- Core of a driven wheel on a 100 kg indoor vehicle. A polyurethane tyre, 180 across and 40 wide, is injected onto it.
- Datum: the end of the spacer ring on the shaft, which the hub sits against; z runs outward.
- Shaft: 15 across, with a 5 x 5 x 16 parallel key from z 0.5 to 16.5. The shaft ends at z 18; a cap 50 across, drawn in by a central screw, must clamp the hub and not the shaft.
- Wheel faces at z -19.5 and +20.5.
- A fixed bearing housing reaches in from behind: 46 across up to z -1.5. Its screw heads reach to 76 across at z -19.5.
- Loads: up to 340 N of weight, sideways scrub in turns, 17 Nm peak torque.
- Dry concrete floors. 400 a year.

The housing sits inside the wheel, so the hub is a dish, open at the back. I turn it from 6061-T6 bar: 400 a year do not call for a casting tool, and bore and rim come true to each other in one chucking.

The boss is 18.5 long, half a millimetre more than the shaft, so the cap clamps it. That length also covers the whole key. At 17 Nm the key pushes with 17/0.0075 = 2,270 N on about 11 x 2 mm, or 103 MPa, which this alloy bears; the keyway is broached.

The dish is 152 across, well clear of the housing. A ring pocket 11 deep, from 40 to 148 across, thins the web to 7.5 mm and saves weight.

The rim is 165 across, which leaves 7.5 mm of tyre. It steps down to 150 over the last 3 mm, so the tyre wraps the outer edge and cannot creep inward. Nothing in the shape stops it from creeping outward in turns, or from slipping round a smooth rim under torque, so I have it bonded: the rim and its step are blasted and coated with a bonding agent for polyurethane before the tyre is injected. The bore is masked from the blast, and paint stays off the rim. The peak torque pulls with 17/0.0825 = 206 N round the rim, and scrub with no more than about the 340 N of weight. Both come in at the floor, so the bond just above the contact takes most of them, not the whole rim. If only 20 x 30 mm of it carried their plain sum of 546 N, that would be 0.9 MPa, and such a bond bears several.

The part in CadQuery (millimetres):

```python
"""Wheel hub. z runs outward along the axle; the brief's datum, the end of the spacer ring, lies at z = 33.5 here (HUB_WEB[0])."""

import cadquery as cq

WIDTH = 410
HALF = WIDTH / 2
WHEEL_W = 40
WHEEL_PROUD = 3
HUB_D = 150
RIM_D = 165  # blasted and coated with a bonding agent, like its step, before the tyre is injected
TYRE_LIP = 3
BRACKET_X = 154
WHEEL_OUT = HALF + WHEEL_PROUD - BRACKET_X
WHEEL_IN = WHEEL_OUT - WHEEL_W
BORE = 15
HUB_WEB, HUB_DISH, HUB_RECESS = (33.5, 52), 152, 124
HUB_POCKET = (40, 148, 11)  # inside, outside, deep
KEY_W = 5
HUB_KEYWAY = 9.8


def half_section(points):
    """The outline (radius, z) of a round piece, to be revolved about z."""
    return cq.Workplane("XZ").polyline(points).close()


hub = half_section([(BORE / 2, HUB_WEB[0]), (HUB_DISH / 2, HUB_WEB[0]), (HUB_DISH / 2, WHEEL_IN), (RIM_D / 2, WHEEL_IN),
                    (RIM_D / 2, WHEEL_OUT - TYRE_LIP), (HUB_D / 2, WHEEL_OUT - TYRE_LIP), (HUB_D / 2, WHEEL_OUT),
                    (HUB_RECESS / 2 + 2, WHEEL_OUT), (HUB_RECESS / 2, HUB_WEB[1]), (BORE / 2, HUB_WEB[1])]
                   ).revolve(360, (0, 0, 0), (0, 1, 0))

pocket = (
    cq.Workplane("XY", origin=(0, 0, HUB_WEB[0]))
    .circle(HUB_POCKET[1] / 2)
    .circle(HUB_POCKET[0] / 2)
    .extrude(HUB_POCKET[2])
)
hub = hub.cut(pocket)
hub = hub.edges("%CIRCLE").edges(cq.selectors.RadiusNthSelector(0)).edges("<Z").chamfer(0.5)

keyway = cq.Workplane("XY").box(HUB_KEYWAY, KEY_W, WHEEL_OUT, centered=(False, True, False))
hub = hub.cut(keyway)

result = hub
```
